- Keeps the parts on each end of a pump's 14 mm drive shaft from moving off. Keys carry the torque of the motor's hub and the gear; the disc at the gear end has no key, and only the washer's grip turns it.
- One shape for both ends: two per pump, 600 a year.
- Screw: M5 × 12, head 8.5 mm across and 5 mm high, into an M5 thread in the shaft's end. The thread ends 11 mm deep, and a 60° centre, 7 mm across at the shaft's face, takes its first 1.7 mm.
- Motor end: it presses on a hub with a 14 mm bore, hexagonal, 25.8 mm across flats, which stands 0.5 mm beyond the shaft. A magnet sleeve with a 31 mm opening ends level with the hub. A fixed wall stands 11 mm from the hub's face.
- Gear end: it presses on a 1.2 mm disc with a 14.2 mm bore, 0.2 mm beyond the shaft. The nearest wall is 12 mm away.
- It turns at 5,000 rpm, in vacuum at one end and in PFPE oil at the other.

A screw head of 8.5 mm would drop into a 14 mm bore, so a washer has to bridge it. At 22 mm across it bears on a ring about 4 mm wide and stays inside both the hub's flats and the sleeve's opening.

It is 3 mm thick. The bore's edge lies (14 − 8.5) / 2 = 2.75 mm outside the screw head, less than the thickness, so the washer hardly bends. The screw still reaches 12 − 3 − 0.5 = 8.5 mm into the shaft, and 8.5 − 1.7 = 6.8 mm of that is in thread, more than its diameter. With its head the stack is 8 mm high, which leaves 3 mm to the wall at the motor end.

The hole is 5.5 mm, and the outer edge has a 1 mm chamfer. I turn it from 304 bar and face the parted side, since that side clamps. Bare stainless stays clean in vacuum and needs no plating that could flake.

The model, in build123d:

```python
"""End washer."""

from build123d import *

CLEARANCE = {3: 3.4, 4: 4.5, 5: 5.5, 6: 6.6}
SHAFT_TAP = (5, 11)
WASHER_T = 3


def outline(plane, *points):
    """A polygon; a third number rounds that corner."""
    with BuildSketch(plane) as sketch:
        Polygon(*[p[:2] for p in points], align=None)
        for u, v, r in (p for p in points if len(p) > 2):
            fillet(sketch.vertices().sort_by_distance((u, v, 0))[0], r)
    return sketch.sketch


def turned(*points, mode=Mode.ADD):
    """Revolves a profile of radius and height about z."""
    revolve(outline(Plane.XZ, *points), Axis.Z, mode=mode)


r = CLEARANCE[SHAFT_TAP[0]] / 2
with BuildPart() as washer:
    turned((r, 0), (11, 0), (11, WASHER_T - 1), (10, WASHER_T), (r, WASHER_T))

result = washer.part
```
